Two of these stand across a battery trolley's chassis, one at each end of the battery bay. Heights are from the floor, widths from the centre line.

Each ties together two box girders (101.6 mm wide, centred at 150, from 472 to 675 high) and two side beams (inner faces at 736.5, undersides at 559). Side covers lie in the plane at 800, down to 100 high.

On each side it carries a battery rail at 478 to 503 high, loaded with 1.4 kN. Cables and hoses, a bundle 156 wide, pass between the girders at 473 to 567 high. Battery gas must leave high up, with at least 150 cm² on each side. A connector sits at 595 out and 330 high on two M8 screws 36 apart, and, on one of the two, a fuse at 175 out and 270 high on two M5 screws 88 apart.

Yearly need: 24.

Everything this piece does lies in one plane, so it is a single laser-cut plate, 12.7 mm thick, in S355. It is welded to girders and side beams.

Its top edge is notched for the girders with 1 mm a side, and the notch corners have a 15 mm radius. Box section may run 1% over size, which is 1 mm on the girder's width: a notch with only 0.1 mm a side would be 0.8 mm too narrow for it, and the plate wouldn't go over. At 103.6 mm each notch takes such a girder, and the weld still closes the gap. Below the side beams it steps out to 800 mm to meet the covers.

The gas leaves by two notches in the top edge, 300 x 60 mm with rounded floors: 176 cm² a side against the 150 asked. The cable window is 170 x 130 mm, which leaves room for an edge grommet round the bundle.

The rails load it lightly, so three windows of 290 x 220 mm take out weight. They leave uprights 60 mm wide, and the fuse's two tapped holes sit in the middle of one. The connector's holes are cut on both sides, so one plate serves at either end of the bay.

The model, in build123d:

```python
"""Bulkhead. It is drawn lying flat: x is the width from the centre line, y the height from the floor, z the plate's thickness."""

from build123d import *

T5 = 4.76
T13 = 12.7
CLEAR = {3: 3.4, 5: 5.5, 6: 6.6, 8: 9, 10: 11, 12: 13.5, 16: 17.5, 20: 22, 24: 26}
WELD_GAP = 1  # a side, since the girders' box section may run 1% over its width
SIDES = (-1, 1)
HALF_W = 800
SKIRT = 100
TOP = 680
BEAM_H = 120.65
BEAM_D = 63.5
IN_Y = HALF_W - BEAM_D
BEAM_LOW = TOP - BEAM_H
BED = TOP - T5
GIRDER_W = 101.6
GIRDER_H = 203.2
GIRDER_Y = 150
GIRDER_LOW = BED - GIRDER_H
DUCT_W, DUCT_H, DUCT_Z, DUCT_R = 170, 130, 520, 15  # window for cables and hoses between the girders
VENT_W, VENT_H, VENT_R, VENT_Y = 300, 60, 30, 380
PLUG_AT = (-595, 330)
PLUG_SCREWS = [(0, -18), (0, 18)]
BATTERY_FUSE_AT = (-175, 270)
DOOR_PARTS = {"Stop button": (-335, 460), "Fault lamp": (-289, 460), "Power lamp": (-243, 460), "Start button": (-197, 460), "Mode selector": (-151, 460),
              "Key switch": (-243, 403), "Link lamp": (-321, 508), "Display": (-70, 455), "Reset button": (-80, 369), "Battery gauge": (351, 503), "Isolator handle": (8, 455)}
ISOLATOR_DROP = 37
CONTACTS = {"in": (-20, 8), "out": (20, 8), "coil": (-20, -18), "mirror": (20, -18)}
UNITS = {"Traction inverter": ((140, 170, 65), [(275, 295), (125, 295)],
                               {"plus": (-20, -50), "minus": (-50, -50), "U": (-40, -15), "V": (0, -15), "W": (40, -15), "can": (-45, 20), "stop": (-15, 20), "encoder": (15, -50), "brake": (45, -50)}),
         "Steering drive": ((90, 120, 45), [(-5, 280), (-105, 280)], {"plus": (-28, -22), "minus": (0, -22), "motor": (28, -22), "can": (-28, 22), "stop": (0, 22), "angle": (28, 22)}),
         "Fuse box": ((230, 56, 65), [(228, 490)], {"in": (-75, 0), "right steering": (-45, 0), "pump": (-15, 0), "left steering": (15, 0), "right traction": (45, 0), "left traction": (75, 0)}),
         "Main fuse": ((44, 104, 65), [(-76, 400)], {"in": (0, -26), "out": (0, 26)}),
         "Isolator": ((92, 84, 65), [(DOOR_PARTS["Isolator handle"][0], DOOR_PARTS["Isolator handle"][1] - ISOLATOR_DROP)], {"in": (-20, -8), "out": (20, -8)}),
         "Contactor": ((104, 60, 65), [(122, 420)], CONTACTS),
         "Pump contactor": ((104, 60, 65), [(234, 420)], CONTACTS),
         "Pre-charge unit": ((64, 68, 65), [(324, 420)], {"out": (-24, 0), "coil": (-8, 0), "enable": (8, 0), "in": (24, 0)}),
         "Control fuse": ((40, 60, 30), [(-124, 424)], {"charger": (-13, 0), "control": (0, 0), "in": (13, 0)}),
         "Converter": ((64, 104, 40), [(-180, 400)], {"plus": (16, 18), "minus": (-16, 18), "24 V": (0, -20)}),
         "Safety relay": ((45, 104, 65), [(-245, 400)], {"supply": (-11, -22), "pump": (11, -22), "reset": (-11, 0), "drives": (11, 0), "channels": (-11, 22), "main": (11, 22)}),
         "Negative bar": ((56, 104, 25), [(-310, 400)], {"left traction": (-14, -24), "right traction": (14, -24), "left steering": (-14, -8), "right steering": (14, -8),
                                                         "control": (-14, 8), "pump": (14, 8), "charger": (-14, 26), "battery": (14, 26)})}


def outline(points):
    """A flat face through corners (x, y) or (x, y, radius)."""
    face = Face(Wire.make_polygon([p[:2] for p in points]))
    for x, y, radius in (p for p in points if len(p) > 2):
        face = face.fillet_2d(radius, [face.vertices().sort_by_distance((x, y, 0))[0]])
    return face if face.normal_at().Z > 0 else -face


def symmetric(half):
    """The corners of an outline from those on one side of the y axis."""
    return half + [(-p[0], *p[1:]) for p in reversed(half)]


def holes(points, diameter):
    with Locations(*points):
        Circle(diameter / 2, mode=Mode.SUBTRACT)


GIRDER_NOTCH = [(GIRDER_Y + GIRDER_W / 2 + WELD_GAP, BED), (GIRDER_Y + GIRDER_W / 2 + WELD_GAP, GIRDER_LOW, 15),
                (GIRDER_Y - GIRDER_W / 2 - WELD_GAP, GIRDER_LOW, 15), (GIRDER_Y - GIRDER_W / 2 - WELD_GAP, BED)]


def duct_window():
    with Locations((0, DUCT_Z)):
        RectangleRounded(DUCT_W, DUCT_H, DUCT_R, mode=Mode.SUBTRACT)


def vent_notches():
    with Locations(*[(s * VENT_Y, BED) for s in SIDES]):
        RectangleRounded(VENT_W, 2 * VENT_H, VENT_R, mode=Mode.SUBTRACT)


def unit_holes(name):
    """Two screws at the ends of a unit's longer side."""
    width, height, _ = UNITS[name][0]
    return [(s * (width / 2 - 8), 0) if width > height else (0, s * (height / 2 - 8)) for s in SIDES]


with BuildPart() as piece:
    with BuildSketch():
        add(outline(symmetric([(HALF_W, SKIRT), (HALF_W, BEAM_LOW), (IN_Y, BEAM_LOW), (IN_Y, BED)] + GIRDER_NOTCH)))
        duct_window()
        vent_notches()
        with Locations((0, 270)):  # lightening windows
            with GridLocations(350, 1, 3, 1):
                RectangleRounded(290, 220, 50, mode=Mode.SUBTRACT)
        holes([(s * PLUG_AT[0] + u, PLUG_AT[1] + v) for s in SIDES for u, v in PLUG_SCREWS], CLEAR[8])
        holes([(BATTERY_FUSE_AT[0] + u, BATTERY_FUSE_AT[1] + v) for u, v in unit_holes("Main fuse")], 5)
    extrude(amount=T13)

result = piece.part
```
